Where cable conduits enter the arms and the gripper of a robot, this piece sits between the conduit's flanged fitting and the wall it stands on. Centred on a 44 mm cable passage, the fitting has a flange 88 mm across and 5 mm thick with four 5.5 mm holes on a 76 mm circle, and the walls have M5 threads on the same circle, 10 to 14 mm deep right through, with a flat at least 96 mm across. Cables lie directly behind those walls, so no screw end may come through; the conduit tugs sideways at every swing, and 600 pieces a year serve all four places.

One plate has to suit walls from 10 to 14 mm thick, so the thinnest one sets its thickness. A standard M5 x 25 screw passes the 5 mm flange and 12 mm of plate, and 8 mm remain for the thread. That is 1.6 diameters of grip, and the end stays 2 mm short of the cables even in the 10 mm wall. A 9 mm plate would let the same screw through.

The plate is 94 mm square with 16 mm corner radii. It supports the whole 88 mm flange against the conduit's tug and is cut from flat bar with little waste.

The bore is 44 mm, like the passage, with a 0.8 mm chamfer at the upper mouth where cables are pulled in. Aluminium 6061-T6 mills fast and keeps the moving arms light; in dry halls it needs no coating.

The model, in CadQuery:

```python
"""Conduit plate."""

import cadquery as cq

LEAD = 0.8  # lead-in chamfer
CLEAR = {3: 3.4, 4: 4.5, 5: 5.5, 6: 6.6, 8: 9, 10: 11, 12: 13.5, 16: 17.5, 20: 22}
FITTING_BORE = 44
FITTING_PLATE = (94, 12)
FITTING_CIRCLE = 76

result = (
    cq.Workplane("XY")
    .box(FITTING_PLATE[0], FITTING_PLATE[0], FITTING_PLATE[1], centered=(True, True, False))
    .edges("|Z")
    .fillet(16)
    .faces(">Z")
    .workplane(origin=(0, 0, 0))
    .cskHole(FITTING_BORE, FITTING_BORE + 2 * LEAD, 90)
    .faces(">Z")
    .workplane(origin=(0, 0, 0))
    .polarArray(FITTING_CIRCLE / 2, 45, 360, 4)
    .hole(CLEAR[5])
)
```
